Crossed rollers are fed into a one-piece bearing ring through a hole in its side. This part closes the hole and completes the track. Distances are from the bearing's axis.

- The hole is 9 mm H5 and opens into the ring's 86 mm bore.
- Outside it widens to 11.5 mm, with a flat seat at 53.4 mm. The ring's skin is at 55 mm, and nothing may stand above it.
- Rollers of 6 × 5.8 mm run past on an 85 mm circle, leaning 45° each way in a 90° groove. Together they can push the part outward with 1 kN.
- A hardened 3 mm pin, parallel to the bearing's axis at 50.5 mm, locks it.
- The fitting tool has a 2 mm dog to set the angle and an M3 screw to hold and draw the part.
- The bearing must be able to be opened for repair.

Rollers cross this part on every lap, so it needs the hardness of a raceway: 100Cr6, turned, with its inner end hardened and its shank ground. The groove and the pin hole are finished with the plug seated in its own ring, so the track has no step, and the two stay together.

The 11 mm head stops on the seat and fixes the depth. The pin takes the outward push in double shear: 1,000 N / (2 × 7.07 mm²) = 71 MPa. About 2 mm of steel remains between the groove and the pin hole.

The head ends at 54.6 mm; being flat under a round skin, it stays just below it at its corners too. A notch 2 mm wide in the head's rim takes the dog. The M3 thread is 2.5 mm deep and stops 0.1 mm short of the pin; its drill opens into the pin hole. A chamfer leads the shank in.

CAD program (CadQuery, mm):

```python
"""Loading plug. Lies along +x, about the centre of the rollers' circle: its inner end carries on the outer raceway. -z is the bearing's rear, from which the pin goes in."""

import math
import cadquery as cq

EDGE = 0.3  # the head's broken edge and the shank's lead-in
LEAD_IN = 0.5  # countersink of the pin hole, where the pin enters
MOUTH = 0.2
DRILL_POINT = 140
PITCH = {3: 0.5, 4: 0.7}  # metric coarse threads
ROLLER_PCD = 85
ROLLER_D = 6
ROLLER_PRELOAD = 0.003  # across a roller: each pair of rings is gauged, and gets the grade of roller that gives it
RING_GAP = 1  # between the rings' shoulders
OUTER_BORE = ROLLER_PCD + RING_GAP
VEE = (ROLLER_D - ROLLER_PRELOAD) / math.sqrt(2)  # from the rollers' centre to the point of each 90 degree raceway
RELIEF_W, RELIEF_DEPTH = 1, 0.2  # run-out for the wheel at that point
PLUG_D = 9
PLUG_PLAY = 0.005  # on the diameter, off the plug
PLUG_SEAT, PLUG_END = 53.4, 54.6  # from the axis: its head stops on the one and ends at the other, just under the ring's skin
PLUG_HEAD_D = 11
PULLER, PULLER_L = 3, 2.5  # thread in the head, by which the plug is handled and drawn
NOTCH_W, NOTCH_DEPTH = 2, 0.8  # in the head's rim, toward the rear: the handling tool's dog clocks the plug by it
PIN_D = 3
PIN_R = 50.5


def drill_depth(size, thread_l):
    return thread_l + 2 * PITCH[size]


def blind_hole(size, depth, drill_d, drilled):
    """The room of a tapped or reamed hole, down from z = 0, with its countersink and the drill's point."""
    point = drill_d / 2 / math.tan(math.radians(DRILL_POINT / 2))
    return (
        cq.Workplane("XZ")
        .polyline([(0, 0), (0, -drilled - point), (drill_d / 2, -drilled), (drill_d / 2, -depth), (size / 2, -depth),
                   (size / 2, -MOUTH), (size / 2 + MOUTH, 0)])
        .close()
        .revolve(360, (0, 0), (0, 1))
    )


def tapped_hole(size, thread_l):
    return blind_hole(size, thread_l, size - PITCH[size], drill_depth(size, thread_l))


inner_end, shank, head = OUTER_BORE / 2, (PLUG_D - PLUG_PLAY) / 2, PLUG_HEAD_D / 2
pitch_r = ROLLER_PCD / 2

raceway = (
    cq.Workplane("XZ")
    .polyline([(0, -VEE), (pitch_r, -VEE),
               (pitch_r + VEE - RELIEF_W / 2, -RELIEF_W / 2), (pitch_r + VEE + RELIEF_DEPTH, -RELIEF_W / 2),
               (pitch_r + VEE + RELIEF_DEPTH, RELIEF_W / 2), (pitch_r + VEE - RELIEF_W / 2, RELIEF_W / 2),
               (pitch_r, VEE), (0, VEE)])
    .close()
    .revolve(360, (0, 0), (0, 1))
)
puller = tapped_hole(PULLER, PULLER_L).rotate((0, 0, 0), (0, 1, 0), 90).translate((PLUG_END, 0, 0))
notch = cq.Workplane("XY", origin=(PLUG_END, 0, -head)).box(2 * (PLUG_END - PIN_R), NOTCH_W, 2 * NOTCH_DEPTH)

plug = (
    cq.Workplane("XY")
    .polyline([(inner_end, 0), (PLUG_END, 0), (PLUG_END, head - EDGE), (PLUG_END - EDGE, head), (PLUG_SEAT, head),
               (PLUG_SEAT, shank), (inner_end + EDGE, shank), (inner_end, shank - EDGE)])
    .close()
    .revolve(360, (0, 0), (1, 0))
    .cut(raceway)
    .cut(puller)
    .copyWorkplane(cq.Workplane("YX", origin=(PIN_R, 0, -shank)))
    .pushPoints([(0, 0)])
    .cskHole(PIN_D, PIN_D + 2 * LEAD_IN, 90)
    .cut(notch)
)

result = plug
```
